A soft battery pack of 50 x 34 x 15 mm sits in the middle of an indoor robot's 2 mm aluminium plate and must touch no metal; this piece, two a year, houses it from above and carries a round circuit board. From the robot's centre and the plate's top, the plate has a pentagonal opening with flats 30.2 mm out, 9.6 mm corners, one toward +y (90°), and M2 threads 41 mm out at 18°, 90° and 162°; trays 40 mm wide with 1 mm corners start at each flat, the board's underside lies at 19.6 mm with M2.5 studs reaching 3.4 mm down, 21.5 mm out at -16°, 100° and 180°, and its battery socket hangs 9 mm down at (-21.3, -9.2), 10.2 mm long in y and 5.2 mm wide. The pack leaves from below for charging, past a cover with M2 screws 30 mm out at 18° and 162°, and its three-pin balance plug is parked at (23.5, -2). The cover's floor lies 3.2 mm below the plate's top and carries a foam pad, squeezed to 2.8 mm under the pack; its screw bosses end level with the plate's underside.

The piece insulates, locates and carries at once, a shape that only printing gives cheaply for two a year. It is ABS, printed on its rim with support under the deck and the toes.

A pentagonal hood with 1.4 mm walls lines the opening with 0.2 mm a side and reaches 1 mm below the plate, so no metal edge faces the pack. Five toes between the trays rest on the plate, and three of them have an ear for a screw.

The deck is 1.6 mm thick with three 3.4 mm bosses under the board. The studs' inserts sit in blind holes 4 mm deep, which leaves 1 mm of plastic over the pack. Bosses in two lower corners take the cover's screws.

Inside, cheeks hold the pack's closed end with 1 mm of play a side. The one beside the battery socket hangs only 5 mm from the deck, so that finger and thumb can reach the plug. A small keyed holster under the deck grips the balance plug. A print strays by 0.1 to 0.2 mm, so from an opening only 0.02 mm tighter than the plug, the plug may drop out or not go in. The opening is therefore 0.3 mm smaller than the plug both ways, which leaves at least 0.1 mm to take off, and is filed to a firm push fit on the plug.

CAD program (CadQuery, mm):

```python
"""Battery bridge. The hood over the battery. It lines the opening of the plate (the frame), stands on five toes and carries the round board (the hub board). z = 0 lies 12 mm below the plate's top."""

import math
import cadquery as cq

ARMS = 5
BEARINGS = [-90 + 360 / ARMS * k for k in range(ARMS)]
LEAD_IN = 0.4
M2_LOOSE = 2.4
LONG_INSERT = (2, 3, 4)
PILLAR_INSERT = (2.5, 3.5, 3)
FRAME_Z, FRAME_T = 10, 2
FRAME_TOP = FRAME_Z + FRAME_T
HOLSTER_STOCK = 0.3  # the holster's opening is this much smaller than the balance plug, and is filed to fit
XH_PITCH, XH_END, XH_WIDTH, XH_WALL = 2.5, 2.45, 5.75, 0.75  # JST XH, the balance plug's series
BAY_APOTHEM = 28.6
BAY_WALL = 1.4
BAY_CORNER = 8
BAY_Z = 9
BATTERY_W = 34
BATTERY_H = 15
BATTERY_PLAY = 1
CHEEK_Y = -19
PLUG_CHEEK_H = 5  # the cheek beside the battery plug hangs only so far from the deck
COVER_Z = 6
COVER_FLOOR = 2.8
COVER_SCREW_R = 30
PAD_FITTED = 2.8
BATTERY_Z = COVER_Z + COVER_FLOOR + PAD_FITTED
DECK_Z, DECK_T, INSERT_BOSS_D, DECK_BOSS_H = BATTERY_Z + BATTERY_H, 1.6, 7, 3.4
EAR_R, EAR_W, EAR_H, EAR_D, TOE_R = 41, 3.2, 6, 6, 39
BALANCE_AT, BALANCE_WAYS, HOLSTER_H, HOLSTER_WALL = (23.5, -2), 3, 4, 1.2  # where the pack's balance plug is parked
HUB_Z = DECK_Z + DECK_T + DECK_BOSS_H
XT_AT = (-21.3, -9.2, 90)
XT_BODY = (10.2, 5.2, 9)
XT_ROOM = 0.5
PILLAR_R = 21.5
PILLAR_BEARINGS = [180, 100, -16]
CORNERS = [b + 180 / ARMS for b in BEARINGS]  # of the bay, between the trays
EAR_CORNERS, COVER_CORNERS = CORNERS[1:4], CORNERS[1::2]


def polar(r, bearing):
    return (r * math.cos(math.radians(bearing)), r * math.sin(math.radians(bearing)))


def level(z, x=0, y=0):
    """A horizontal workplane at height z."""
    return cq.Workplane("XY", origin=(x, y, z))


def jst_length(ways):
    return (ways - 1) * XH_PITCH + 2 * XH_END


PILLARS = [polar(PILLAR_R, b) for b in PILLAR_BEARINGS]
EAR_SCREWS = [polar(EAR_R, b) for b in EAR_CORNERS]
COVER_SCREWS = [polar(COVER_SCREW_R, b) for b in COVER_CORNERS]


def bay(z, height, grown=0):
    """A block that fills the battery bay's inside, or an outline so much outside it."""
    corner_r = (BAY_APOTHEM + grown) / math.cos(math.pi / ARMS)
    return (
        level(z)
        .polyline([polar(corner_r, b) for b in CORNERS])
        .close()
        .extrude(height)
        .edges("|Z")
        .fillet(BAY_CORNER + grown)
    )


top = DECK_Z + DECK_T
plug = (jst_length(BALANCE_WAYS) - 2 * XH_WALL - HOLSTER_STOCK, XH_WIDTH - 2 * XH_WALL - HOLSTER_STOCK)

room = bay(BAY_Z, DECK_Z - BAY_Z)
# cheeks beside the pack's closed end, with room for a finger at the battery plug's end
for s, cheek_z in ((-1, DECK_Z - PLUG_CHEEK_H), (1, BAY_Z)):
    cheek = (
        level(cheek_z)
        .center(s * (BATTERY_W / 2 + BATTERY_PLAY + BAY_APOTHEM / 2), CHEEK_Y - BAY_APOTHEM / 2)
        .rect(BAY_APOTHEM, BAY_APOTHEM)
        .extrude(DECK_Z - cheek_z)
    )
    room = room.cut(cheek)
bridge = bay(BAY_Z, top - BAY_Z, BAY_WALL).cut(room).faces("<Z").edges().chamfer(LEAD_IN)

# toes between the trays; three have an ear for a screw
toes = (
    level(FRAME_TOP)
    .polarArray((BAY_APOTHEM + TOE_R) / 2, CORNERS[0], 360, ARMS)
    .rect(TOE_R - BAY_APOTHEM, EAR_W)
    .extrude(EAR_H)
    .union(level(FRAME_TOP).pushPoints(EAR_SCREWS).circle(EAR_D / 2).extrude(EAR_H))
    .cut(level(FRAME_TOP).pushPoints(EAR_SCREWS).circle(M2_LOOSE / 2).extrude(EAR_H))
    .cut(bay(FRAME_TOP, EAR_H, BAY_WALL / 2))
)
bridge = bridge.union(toes)

# bosses for the cover, in two corners
boss_h = LONG_INSERT[2] + 2
boss = (
    level(FRAME_Z)
    .moveTo(COVER_SCREW_R, -INSERT_BOSS_D / 2)
    .lineTo(COVER_SCREW_R + INSERT_BOSS_D, -INSERT_BOSS_D / 2)
    .lineTo(COVER_SCREW_R + INSERT_BOSS_D, INSERT_BOSS_D / 2)
    .lineTo(COVER_SCREW_R, INSERT_BOSS_D / 2)
    .threePointArc((COVER_SCREW_R - INSERT_BOSS_D / 2, 0), (COVER_SCREW_R, -INSERT_BOSS_D / 2))
    .close()
    .extrude(boss_h)
)
for b in COVER_CORNERS:
    bridge = bridge.union(
        boss.rotate((0, 0, 0), (0, 0, 1), b).intersect(bay(FRAME_Z, boss_h, BAY_WALL / 2))
    )
bridge = bridge.cut(
    level(FRAME_Z).pushPoints(COVER_SCREWS).circle(LONG_INSERT[1] / 2).extrude(LONG_INSERT[2] + 1)
)

# holster of the balance plug
holster = level(DECK_Z - HOLSTER_H, *BALANCE_AT)
bridge = (
    bridge.union(holster.rect(plug[0] + 2 * HOLSTER_WALL, plug[1] + 2 * HOLSTER_WALL).extrude(HOLSTER_H))
    .cut(level(DECK_Z - HOLSTER_H, *BALANCE_AT).rect(*plug).extrude(HOLSTER_H))
    .cut(
        level(DECK_Z - HOLSTER_H, BALANCE_AT[0], BALANCE_AT[1] - XH_WIDTH / 2)
        .rarray((BALANCE_WAYS - 1) * XH_PITCH, 1, 2, 1)
        .rect(1.2, 3 * HOLSTER_WALL)
        .extrude(HOLSTER_H)  # keyways
    )
)

# pillars' bosses on the deck
insert_depth = PILLAR_INSERT[2] + 1  # blind: no metal faces the pack
bridge = bridge.union(
    level(top).pushPoints(PILLARS).circle(INSERT_BOSS_D / 2).extrude(DECK_BOSS_H)
).cut(
    level(HUB_Z - insert_depth).pushPoints(PILLARS).circle(PILLAR_INSERT[1] / 2).extrude(insert_depth)
)

# the battery socket hangs through
bridge = bridge.cut(
    level(DECK_Z, XT_AT[0], XT_AT[1])
    .transformed(rotate=(0, 0, XT_AT[2]))
    .rect(XT_BODY[0] + 2 * XT_ROOM, XT_BODY[1] + 2 * XT_ROOM)
    .extrude(DECK_T)
)

result = bridge
```
